We need the shaft of a turbopump rotor that floats in magnetic bearings at 48,000 rpm, 200 a year. Heights are above the underside of the pump's base, in mm.

- **Catch bearings:** bore 12, at 2 to 7 and 128 to 133. The shaft floats 0.15 clear of them on the radius. If it rises 0.15, it must land on the upper one's inner ring only.
- **Thrust disc:** bore 12, at 7.15 to 27.3, chamfered 0.6 at its upper end, pressed on from below. It must not shift.
- **Sleeves:** two bearing journals, bore 19.98, at 55 to 77 and 103 to 125, with the motor's magnet, bore 20.04, between them.
- **Bladed hub:** aluminium, bore 10, seated at 139. The bore ends at 156. An M6 screw comes through the hub's top. Heat and speed open its bore by 0.024.

If the blades jam, the hub stops in 5 ms. The shaft and its fittings, 3.2 × 10⁻⁵ kg m², then twist the hub's seat with 32 N m. The shaft runs in vacuum, with traces of etch gas.

Every fitting needs its own diameter on one true axis. The shaft is therefore turned in one piece from stainless 420, hardened, and ground. It is 154 mm long.

- The 20 mm body takes journals and magnet. Its lower shoulder, at 27.3 mm, stops the thrust disc, whose seat is 12.03 mm.
- Both ends that pass through catch bearings are 11.7 mm, which gives the 0.15 mm of clearance.
- A short 14.5 mm step ends at 127.85 mm. A rising rotor lands with it on the inner ring, where the full 20 mm would rub the outer ring too.
- The hub's spigot is 10.035 mm, so 0.011 mm of grip remains hot and at full speed. It stops 1 mm short of the bore's end, so the M6 screw pulls the hub on its shoulder.

The spigot, hollow for that screw, is the weakest section. At 32 N m, if the fit doesn't slip first, it sees 185 MPa of shear, well within hardened 420. Fillets of 0.5 mm ease the corners at both ends of the body.

The model, in FreeCAD:

```python
"""Pump shaft."""

import FreeCAD as App
import Part
from FreeCAD import Vector

Z = Vector(0, 0, 1)
DECK_Z = 52
HUB_SEAT = 139
HUB_SPIGOT = (10, 17)
HUB_SHRINK = 0.035
ROTOR_THREAD = 15
TOUCHDOWN = (21, 12, 5)
TOUCHDOWN_GAP = 0.15
LANDING_D = 14.5
COLUMN_ROOF = 76
COVER_SPIGOT_H = 7
THRUST_HUB_Z = 9
SHAFT_D = 20
THRUST_Z = 22.3
THRUST_T = 5


TOUCHDOWNS_Z = (COVER_SPIGOT_H - TOUCHDOWN[2], DECK_Z + COLUMN_ROOF)
LANDINGS_Z = (COVER_SPIGOT_H + TOUCHDOWN_GAP, TOUCHDOWNS_Z[1] - TOUCHDOWN_GAP)
SHAFT_END_D = TOUCHDOWN[1] - 2 * TOUCHDOWN_GAP
PUMP_SHAFT_STEPS = [
    (SHAFT_END_D, 1, THRUST_HUB_Z),
    (12.03, THRUST_HUB_Z, THRUST_Z + THRUST_T),
    (SHAFT_D, THRUST_Z + THRUST_T, 126),
    (LANDING_D, 126, LANDINGS_Z[1]),
    (SHAFT_END_D, LANDINGS_Z[1], HUB_SEAT),
    (HUB_SPIGOT[0] + HUB_SHRINK, HUB_SEAT, HUB_SEAT + HUB_SPIGOT[1] - 1),
]


def make_pump_shaft():
    """Floats 0.15 clear of the catch bearings; if it rises, its shoulder lands on the upper one's inner ring."""
    rods = [Part.makeCylinder(d / 2, high - low, Z * low) for d, low, high in PUMP_SHAFT_STEPS]
    shaft = rods[0].multiFuse(rods[1:]).removeSplitter()
    shoulders = [
        e for e in shaft.Edges
        if isinstance(e.Curve, Part.Circle)
        and e.Curve.Radius < 8
        and any(abs(e.Curve.Center.z - z) < 0.01 for z in PUMP_SHAFT_STEPS[2][1:])
    ]
    shaft = shaft.makeFillet(0.5, shoulders)
    top = PUMP_SHAFT_STEPS[-1][2]
    return shaft.cut(Part.makeCylinder(6 / 2, ROTOR_THREAD, Z * (top - ROTOR_THREAD)))


result = make_pump_shaft()
Part.show(result)
```
